- Eight of these fix a transformer's two coils on their core legs, so that the coils can't shift or buzz; 9,600 a year.
- Each is driven down from above between the flat face of a leg and the tube on which the coil is wound. There are two at the front and two at the rear of each leg, centred 25 mm either side of its middle.
- The gap is 5 mm. Scatter in the core's thickness is packed out with insulating paper.
- Heights from the leg's middle: the tube runs from -158 to +158 mm. Below, the way is closed at -165 mm.
- The leg is 90 mm wide, and the tube's inner face is flat to 42 mm either side of the middle.
- The leg is earthed and the tube carries a live winding.
- Hot spots reach 220 °C. Everything is varnished and baked after fitting.

The gap is parallel, so the piece that fills it is a flat strip with a driving point. Pultruded glass-polyester of a 220 °C class insulates, and its lengthwise fibres take the hammering on the end. It comes as flat bar, so each piece needs only two saw cuts, which suits 9,600 a year.

- **Section 20 x 5 mm.** The thickness matches the gap. The width keeps each wedge between 15 and 35 mm from the leg's middle, on the flat of both leg and tube.
- **Length.** It bears on the tube over all but the lowest 4 mm of its 316 mm and ends level with the tube's top.
- **Bevelled leading end.** A 60° mitre thins the end over 8.7 mm. The point runs along the leg, and the slope faces the tube and eases it outward as the wedge enters. When home, the point is 4.3 mm below the tube and 2.7 mm above the obstruction.

The model, in OpenSCAD:

```openscad
// Coil wedge. Driven between leg and tube, bevelled end first; its face toward -x lies on the leg.

$fn = 96;

WINDING_H = 300;
MARGIN = 8;  // tube, paper, barrier and sticks stand past the windings
TUBE_H = WINDING_H + 2 * MARGIN;
WEDGE_W = 20;
WEDGE_T = 5;
WEDGE_ANGLE = 60;

x = WEDGE_T / 2;
z = TUBE_H / 2;
bevel = x * tan(WEDGE_ANGLE);

module wedge() {
    rotate([90, 0, 0])
        linear_extrude(height = WEDGE_W, center = true)
            polygon([[-x, -z - bevel], [x, bevel - z], [x, z], [-x, z]]);
}

wedge();
```
